This deck closes a tracked tiller's tub, carries its lift and holds tank, battery and electrics. Datum: sprocket axis (x forward), middle plane (y left), ground (z up), in mm.

- Tub walls: outer faces at y ±250, up to 2 out of place. M8 threads at x −90, 0, 245 and 470, z 558. Tops at z 580, rising to 592 ahead of x 560.
- Two lift brackets, outer faces at y ±40, rise through it from x −16 to 110, run on under it to x 600, are welded to it and pull down with 10 kN.
- Top face at z 618.
- M8: x 480/536, y ±217; x 82/368, y 132; x 382, y 48.
- M6: x −77/177, y −220/−70; x 277/373, y −5; x −38/58, y 140/195.
- Passages: 78 mm cap at (350, −143), M12 screw at (378, 161), 46 mm grommet at (384, 88).
- Removable; 300 a year.

The lift decides the thickness. Each side takes 5 kN, 0.21 m from the wall: about 1.05 kN m. Spread over some 300 mm of plate, that is about 150 MPa at 12 mm. An 8 mm plate would see about 330, nearly S355's yield.

The plate is laser cut and both sides are bent down 80 mm over the walls, with a 26 mm inside radius. The flanges' inner faces stand at y ±252, which leaves a nominal gap of 2 mm; shims of 0.5 to 4 mm, chosen at each bolt, fill it and absorb the tub's scatter. Eight 9 mm holes take the bolts.

Ahead of x 550 the flanges stop and the plate narrows to 450, because the bend would hit the rising walls.

A slot 80.3 wide, open at the rear, admits the brackets. The oil cap gets an 86 mm hole. Everything on top screws into tapped holes, so no nuts are needed below.

The part in CadQuery (millimetres):

```python
"""Deck."""

import cadquery as cq

SIDES = (-1, 1)
WELD_GAP = 0.15
TUB_Y = 250
DECK_X, DECK_T, DECK_R, DECK_Z = (-120, 620), 12, 26, 618  # it carries the lift
DECK_FLANGE_END, DECK_FLANGE_Z, DECK_SCREWS, DECK_SLOT_END = 550, 538, [(x, 558) for x in (-90, 0, 245, 470)], 110
DECK_SHIM = (24, 30, 2)  # shims of 0.5 to 4 fill the gap that bending and welding leave at each bolt
JOCKEY_NUT_AT = (378, 495)
JOCKEY_ARM_Y = 149
JOCKEY_NUT = (28, 24)
TANK_SCREWS = (434, 56)
OIL_AT = (445, -143)
OIL_NECK_X = -95
FUEL_AT = (508, 0)
CAP_D = 78
LIFT_CHEEK_Y = 32
LIFT_CHEEK_T = 8
BATTERY_AT = (225, 132)
BATTERY = (242, 175, 175)
STRAP_FOOT = 32
CONTROL_AT = (50, -145)
CONTROL_EARS = (254, 150)
RECEIVER_AT, FUSE_AT, FAN_FUSE_AT, EARTH_AT, GROMMET_AT, GROMMET_D = (325, -5), (10, 195), (10, 140), (382, 48), (384, 88), 46

CLEARANCE = {3: 3.4, 4: 4.5, 5: 5.5, 6: 6.6, 8: 9, 10: 11, 12: 13.5, 14: 15.5, 16: 17.5, 20: 21}


def grid(centre, spacing):
    return [(centre[0] + i * spacing[0] / 2, centre[1] + j * spacing[1] / 2) for i in SIDES for j in SIDES]


STRAP_SCREWS = [(BATTERY_AT[0] + s * (BATTERY[0] / 2 + STRAP_FOOT - 10), BATTERY_AT[1]) for s in SIDES]
RECEIVER_SCREWS = [(RECEIVER_AT[0] + s * 48, RECEIVER_AT[1]) for s in SIDES]
FUSE_SCREWS = [(x + s * 48, y) for x, y in (FUSE_AT, FAN_FUSE_AT) for s in SIDES]
DECK_THREADS = {8: grid(FUEL_AT, TANK_SCREWS[::-1]) + STRAP_SCREWS + [EARTH_AT], 6: grid(CONTROL_AT, CONTROL_EARS) + RECEIVER_SCREWS + FUSE_SCREWS}
OIL_NECK_AT, DECK_Y = (OIL_AT[0] + OIL_NECK_X, OIL_AT[1]), TUB_Y + DECK_SHIM[2] + DECK_T
JOCKEY_SCREW_AT = (JOCKEY_NUT_AT[0], JOCKEY_ARM_Y + JOCKEY_NUT[1] / 2)


def rounded_block(half_width, top, radius):
    """A block as long as the deck, from the flanges' lower edge up, with its upper long edges rounded."""
    return (
        cq.Workplane("XY", origin=(DECK_X[0], 0, DECK_FLANGE_Z))
        .box(DECK_X[1] - DECK_X[0], 2 * half_width, top - DECK_FLANGE_Z, centered=(False, True, False))
        .edges("|X and >Z")
        .fillet(radius)
    )


def deck_blank():
    flat = DECK_Y - DECK_T - DECK_R
    blank = rounded_block(DECK_Y, DECK_Z, DECK_R + DECK_T).cut(rounded_block(DECK_Y - DECK_T, DECK_Z - DECK_T, DECK_R))
    flange_ends = (
        cq.Workplane("XY", origin=(0, 0, 500))
        .pushPoints([((DECK_FLANGE_END + DECK_X[1]) / 2, s * (flat - 1 + 300) / 2) for s in SIDES])
        .rect(DECK_X[1] - DECK_FLANGE_END, 300 - (flat - 1))
        .extrude(200)
    )
    slot = (
        cq.Workplane("XY", origin=(DECK_SLOT_END - 150, 0, DECK_Z))
        .rect(300, 2 * (LIFT_CHEEK_Y + LIFT_CHEEK_T + WELD_GAP))
        .extrude(-DECK_T)
    )
    blank = blank.cut(flange_ends).cut(slot)
    for place, diameter in (
        (OIL_NECK_AT, CAP_D + 8),
        (GROMMET_AT, GROMMET_D),
        (JOCKEY_SCREW_AT, CLEARANCE[12]),
    ):
        blank = blank.cut(cq.Workplane("XY", origin=(*place, DECK_Z)).circle(diameter / 2).extrude(-DECK_T))
    return blank


deck = deck_blank().cut(
    cq.Workplane("XZ").pushPoints(DECK_SCREWS).circle(CLEARANCE[8] / 2).extrude(DECK_Y, both=True)
)
for size, places in DECK_THREADS.items():
    deck = deck.cut(
        cq.Workplane("XY", origin=(0, 0, DECK_Z)).pushPoints(places).circle(size / 2).extrude(-DECK_T)
    )

result = deck
```
